This is the face of a two-thumb remote, and every control locates on it. Millimetres from the remote's centre, heights from its back; 200,000 a year.

- Rear shell: seam z 17, 100 wide, y about 31 to −33; 1.7 x 6 screws from behind, heads at z 14.5, at (±14.5, 22.4), (±38, −18), where 4.15 seats at z 16 take the ends of the bosses. Sockets for the shoulder buttons' pins: 1.8 across at (±20.6, 26.9), z 8.8 to 12.8.
- Circuit board: top z 16.2, 1.2 thick; same screws at (±12.5, 13.5), (±34, −6). Lamp (0, −16).
- Sticks: pivots (±30, 12), z 20.7, tilt 18°, under round skirts of radius 10.
- Key frames: centres (±15.5, −7.5), z 24.7 to 25.7, with 1.76 holes 13 to either side; keys 4.7 wide, reaching 10.1 in x, 7.7 in y.
- Centre button: 9.7 across at (0, 11.2), flange top z 25.7.
- Shoulder buttons: 2.0 bores at (±20.6, 26.9), z 13 to 21; faces along the top edge to x ±36.
- Top tab: band 36.2 wide, z 13 to 24.3; held by two 4.24 eyes, z 17 to 18.4, over the screw bosses at (±14.5, 22.4).

All the controls hang from one moulding, so the gaps in the face do not depend on how the two shells meet. It is ABS, injection moulded with 1.5 mm walls and a face at z 27.5.

The skirts rise higher than that face, so a mound surrounds each stick. Its opening is 16 mm square; at its lower edge, z 27.3, the skirt clears it by √(8² + 6.6²) − 10 = 0.37 mm.

The key frames sit on 1.6 mm pins whose ends are melted into 2.6 mm heads, which saves four screws. Bosses carry the board at z 16.2 and leave its screws 4.8 mm of thread. Others meet the rear shell's screws.

Each shoulder button turns on a 1.8 mm pin, long enough to enter the rear shell and be held at both ends. A rib behind its free end takes a hard push. Their windows, and the band's, are open at the seam, so the mould needs no slides there.

CAD program (build123d, mm):

```python
"""Front shell."""

import functools
import math
from build123d import *

DRAFT = 1.0
PAD_WALL, PAD_SEAM_Z, PAD_FACE_Z = 1.5, 17.0, 27.5
PAD_OUTLINE = [  # one half, from the top: (x, y) at the seam, on the face, and on the back
    ((0, 26.5), (0, 22.5), (0, 24.5)), ((9, 27.2), (9, 23), (9, 25)), ((18, 29.3), (18, 24.5), (18, 26)), ((27, 31.2), (26.5, 26), (26, 26.5)),
    ((35, 28.8), (33, 24), (32.5, 24)), ((40.5, 23), (37.5, 19), (36.5, 19)), ((45, 12), (40.5, 10), (39.5, 10)), ((48.6, -2.5), (41.5, -1), (42, -2)),
    ((50, -15), (41.5, -10), (43.5, -13)), ((48.6, -26.5), (40, -17), (43, -21.5)), ((45.5, -31.5), (38, -19.8), (41, -25.3)),
    ((41, -33), (35.5, -21), (38.5, -26.3)), ((35, -31.8), (31.5, -21.3), (34.5, -25.8)), ((27.5, -28), (25.5, -20.5), (28, -23.5)),
    ((20, -24.2), (19, -19.6), (20, -21)), ((10.5, -22.3), (10, -19), (10.5, -19.9)), ((0, -22), (0, -18.9), (0, -19.7))]
PAD_BOARD_Z, PAD_BOARD_T = 15.0, 1.2
PAD_BOARD_TOP_Z = PAD_BOARD_Z + PAD_BOARD_T
PAD_SCREW_L = 6
PAD_PILOT_D = 1.4
PAD_BOSS_D = 4.0
SHELL_SCREWS = [(side * x, y) for x, y in ((14.5, 22.4), (38, -18)) for side in (1, -1)]
SPIGOT_H = 1.0
PAD_BOARD_SCREWS = [(side * x, y) for x, y in ((12.5, 13.5), (34, -6)) for side in (1, -1)]
STICK_X = 30.0
STICK_Y = 12.0
STICKS = [(-STICK_X, STICK_Y), (STICK_X, STICK_Y)]
STICK_OPENING, STICK_OPENING_R = 16.0, 4.5
MOUND = [(13.5, 20.0), (13.2, 25.0), (12.3, 27.8), (10.8, 29.0), (10.3, 29.0), (9.9, 28.5), (0, 28.3)]  # (r, z) round each stick
CLUSTER_X = 15.5
CLUSTER_Y = -7.5
KEY_W = 4.7
KEY_Z = 24.7
CLUSTERS = [(-CLUSTER_X, CLUSTER_Y), (CLUSTER_X, CLUSTER_Y)]
KEYS = [(0, 1.9, 10.1, 11.3), (90, 1.4, 7.7, 8.9), (180, 1.9, 10.1, 11.3), (270, 1.4, 7.7, 8.9)]  # angle; point, end and frame from the middle
KEY_ARM_T = 1.0
KEY_PIN_X = 13.0
KEY_PIN_D = 1.6
STAKE_D, STAKE_H = 2.6, 0.5  # heads of the heat-staked pins
CENTRE_Y = 11.2
CENTRE_D = 9.7
LAMP_Y, LAMP_HOLE_D = -16.0, 2.4
CREASE, CREASE_W, CREASE_DEPTH = [(17, 16.8), (5, 2.4)], 0.9, 0.35
GRIP_CREASE = [(44.3, 10), (45, 4), (43.4, -3.3), (39.3, -12)]
SHOULDER_ARC, SHOULDER_H = [(18.5, 29.5), (27, 31.3), (36, 28.2)], 8.0
SHOULDER_HINGE = (20.6, 26.9)
SHOULDER_PIN_D = 1.8
SHOULDER_HINGES = [(side * SHOULDER_HINGE[0], SHOULDER_HINGE[1]) for side in (1, -1)]
SHOULDER_PIN_Z, SHOULDER_BOSS_D = 11.4, 3.8  # the pin ends in a socket of the rear shell
SHOULDER_STOP_ANGLE, SHOULDER_STOP_GAP = 60, 0.6  # rib that takes a hard push, well past the switch's travel
BAND_W = 36.2
BAND_Z = 13.0
BAND_END_Z = 21.2
BAND_TOP_Z = 24.3
BAND_BACK_Y = 24.0


def lean(height, angle=DRAFT):
    return height * math.tan(math.radians(angle))


def turned(points, start=0, end=360):
    """A ring or sector about z, from its section as (r, z) corners."""
    with BuildPart() as ring:
        with BuildSketch(Plane.XZ.rotated((0, 0, start))):
            Polygon(*points, align=None)
        revolve(axis=Axis.Z, revolution_arc=end - start)
    return ring.part


def block(x0, x1, y0, y1, z0, z1, draft=0):
    """A box with these sides at z0, which narrows by the draft toward z1."""
    grow = 2 * lean(abs(z1 - z0), -draft) if draft < 0 else 0
    wide, narrow = (z1, z0) if draft < 0 else (z0, z1)
    with BuildPart() as box:
        with BuildSketch(Plane.XY.offset(wide) if narrow > wide else Plane((0, 0, wide), (1, 0, 0), (0, 0, -1))):
            with Locations(((x0 + x1) / 2, math.copysign(1, narrow - wide) * (y0 + y1) / 2)):
                Rectangle(abs(x1 - x0) + grow, abs(y1 - y0) + grow)
        extrude(amount=abs(z1 - z0), taper=abs(draft))
    return box.part


def post(d, z0, z1, draft=DRAFT):
    """A round post or core pin, d across at z0, which narrows by the draft toward z1."""
    return turned([(0, z0), (d / 2, z0), (d / 2 - lean(abs(z1 - z0), draft), z1), (0, z1)])


def pad_ring(column, inset):
    """One of the remote's outlines, mirrored to a whole ring and moved inward by inset."""
    half = [Vector(*row[column]) for row in PAD_OUTLINE]
    ring = half + [Vector(-p.X, p.Y) for p in half[-2:0:-1]]
    ways = [((b - p).normalized() + (p - a).normalized()).normalized() for a, p, b in zip(ring[-1:] + ring, ring, ring[1:] + ring[:1])]
    return [p + Vector(way.Y, -way.X) * inset for p, way in zip(ring, ways)]


@functools.cache
def pillow(front, inset=0.0):
    """The solid body of the front or rear shell, or the room that lies inset within it."""
    seam, flat = pad_ring(0, inset), pad_ring(1 if front else 2, inset / 3)
    depth = PAD_FACE_Z - inset - PAD_SEAM_Z if front else inset - PAD_SEAM_Z
    last = math.radians(78)
    with BuildPart() as body:
        for turn in (last * n / 5 for n in range(6)):
            rise = math.sin(turn) / math.sin(last)
            share = 0.1 * rise + 0.9 * (1 - math.cos(turn)) / (1 - math.cos(last))
            with BuildSketch(Plane.XY.offset(PAD_SEAM_Z + depth * rise)):
                with BuildLine():
                    add(Edge.make_spline([a + (b - a) * share for a, b in zip(seam, flat)], periodic=True, parameters=list(range(len(seam) + 1))))
                make_face()
        loft()
    return body.part


def key_outline(k, grow=0.0):
    """One of the four pointed keys of a cluster."""
    angle, point, end, _ = KEYS[k]
    half, point = KEY_W / 2 + grow, point - grow * math.sqrt(2)
    with BuildSketch() as key:
        Polygon((point, 0), (point + half, -half), (end + grow, -half), (end + grow, half), (point + half, half), align=None, rotation=angle)
        fillet(key.vertices(), 0.6 + grow)
    return key.sketch


def shoulder_arc():
    """Centre, radius, and first and last angle of a shoulder button's face."""
    arc = Edge.make_three_point_arc(*SHOULDER_ARC)
    ends = [Vector(*p) - arc.arc_center for p in (SHOULDER_ARC[2], SHOULDER_ARC[0])]
    return arc.arc_center, arc.radius, *[math.degrees(math.atan2(p.Y, p.X)) for p in ends]


def shoulder_place(side):
    return Pos(0, 0, PAD_SEAM_Z) * Rot(0, 0 if side > 0 else 180, 0)


def band_window(grow=0.0):
    """The arched stretch of the top edge that the tab's band fills."""
    half, end = BAND_W / 2 + grow, BAND_W / 2 + grow - 0.1
    with BuildPart() as window:
        with BuildSketch(Plane.XZ.offset(2 - BAND_BACK_Y)):
            with BuildLine():
                arch = ThreePointArc((end, BAND_END_Z + grow), (0, BAND_TOP_Z + grow), (-end, BAND_END_Z + grow))
                Polyline(arch @ 1, (-half, PAD_SEAM_Z), (-end, BAND_Z - grow), (end, BAND_Z - grow), (half, PAD_SEAM_Z), arch @ 0)
            make_face()
        extrude(amount=10, dir=(0, 1, 0))
    return window.part


def edge_windows():
    """Openings in the top edge for the shoulder buttons and the band between them, half in each shell."""
    centre, r, first, last = shoulder_arc()
    h = SHOULDER_H / 2 + 0.2
    with BuildPart() as windows:
        for side in (1, -1):
            with Locations(shoulder_place(side) * Pos(centre)):
                add(turned([(r - 3.2, -h), (r + 2, -h), (r + 2, h), (r - 3.2, h)], first - 0.8, last + 0.8))
            with Locations(shoulder_place(side) * Pos(*SHOULDER_HINGE)):
                add(post(4.6, -h, h, 0))
        add(band_window(0.15))
        add(block(-SHOULDER_HINGE[0], SHOULDER_HINGE[0], BAND_BACK_Y + 1, BAND_BACK_Y + 8, PAD_SEAM_Z - h, PAD_SEAM_Z + h))
    return windows.part


def shoulder_mounts():
    """Each shoulder button's hinge pin on its boss, and the stop behind its free end."""
    centre, r, _, _ = shoulder_arc()
    root, face = PAD_SEAM_Z + SHOULDER_H / 2 + 0.2, r - 1.8 - SHOULDER_STOP_GAP
    tip = SHOULDER_PIN_D / 2 - lean(root - SHOULDER_PIN_Z, 0.55)
    with BuildPart() as mounts:
        with Locations(*SHOULDER_HINGES):
            add(post(SHOULDER_BOSS_D, root, PAD_FACE_Z, -0.6))
        for side in (1, -1):
            with Locations(Pos(side * centre.X, centre.Y) * Rot(0, 0, 90 - side * (90 - SHOULDER_STOP_ANGLE))):
                add(block(face - 2, face + 1, -0.7, 0.7, PAD_SEAM_Z + 1.1, PAD_FACE_Z, -0.6))
                add(block(face, face + 2, -1, 1, PAD_SEAM_Z, root, 0.6), mode=Mode.SUBTRACT)  # above the window the rib joins the wall
        add(pillow(True, PAD_WALL / 2), mode=Mode.INTERSECT)
        with Locations(*SHOULDER_HINGES):
            add(turned([(0, root), (SHOULDER_PIN_D / 2, root), (tip, SHOULDER_PIN_Z + 0.5), (tip - 0.3, SHOULDER_PIN_Z), (0, SHOULDER_PIN_Z)]))
    return mounts.part


def grip_creases():
    """The V groove that runs down the flank of each grip; its upper wall lies along the mould's pull."""
    line, floor = Edge.make_spline([Vector(p) for p in GRIP_CREASE]), pillow(True, CREASE_DEPTH)
    with BuildPart() as creases:
        for at, way in ((line @ (n / 8), line % (n / 8)) for n in range(9)):
            foot = floor.find_intersection_points(Axis((at.X, at.Y, PAD_FACE_Z), (0, 0, -1)))[0][0]
            with BuildSketch(Plane(foot, x_dir=(-way.Y, way.X, 0), z_dir=way)):
                Polygon((0, 0), (3, 1.2), (3, 4), (-0.3, 4), align=None)
        loft()
        mirror(about=Plane.YZ)
    return creases.part


staked = True  # the key pins with their heads melted; False gives the straight, longer pins to mould

ceiling = PAD_FACE_Z - PAD_WALL
with BuildPart() as shell:
    add(pillow(True))
    add(grip_creases(), mode=Mode.SUBTRACT)
    with Locations(*STICKS):
        add(turned([(0, MOUND[0][1]), *MOUND]))
    add(pillow(True, PAD_WALL), mode=Mode.SUBTRACT)
    with Locations(*STICKS):
        add(turned([(0, 19), (11.9, 19), (11.6, 24.6), (10.4, 26.8), (8, 27.3), (0, 27.3)]), mode=Mode.SUBTRACT)
    with BuildSketch(Plane.XY.offset(ceiling - 1)):
        with Locations(*STICKS):
            RectangleRounded(STICK_OPENING, STICK_OPENING, STICK_OPENING_R)
        with Locations(*CLUSTERS):
            add([key_outline(k, 0.2) for k in range(4)])
        with Locations((0, CENTRE_Y)):
            Circle(CENTRE_D / 2 + 0.2)
        with Locations((0, LAMP_Y)):
            Circle(LAMP_HOLE_D / 2)
    extrude(amount=5, mode=Mode.SUBTRACT)
    with BuildSketch(Plane.XY.offset(PAD_FACE_Z)):  # the V line round the centre button
        with BuildLine() as line:
            FilletPolyline(*CREASE, *[(-x, y) for x, y in CREASE[::-1]], radius=4)
        trace(line.line, CREASE_W)
    extrude(amount=-CREASE_DEPTH, mode=Mode.SUBTRACT)
    add(edge_windows(), mode=Mode.SUBTRACT)
    add(shoulder_mounts())
    for places, end in ((SHELL_SCREWS, PAD_SEAM_Z - SPIGOT_H), (PAD_BOARD_SCREWS, PAD_BOARD_TOP_Z)):
        with Locations(*places):
            add(post(PAD_BOSS_D, end, ceiling + 0.5, -0.6))
            add(post(PAD_PILOT_D, end, end + PAD_SCREW_L, 0.55), mode=Mode.SUBTRACT)
    with Locations(*CLUSTERS):  # pins for the key clusters
        with GridLocations(2 * KEY_PIN_X, 0, 2, 1):
            add(post(KEY_PIN_D + 1.2, ceiling + 0.3, KEY_Z + KEY_ARM_T))
            add(post(KEY_PIN_D, ceiling, KEY_Z - (STAKE_H if staked else STAKE_H * (STAKE_D / KEY_PIN_D) ** 2), 0))
            if staked:
                add(post(STAKE_D, KEY_Z, KEY_Z - STAKE_H, 0))

result = shell.part
```
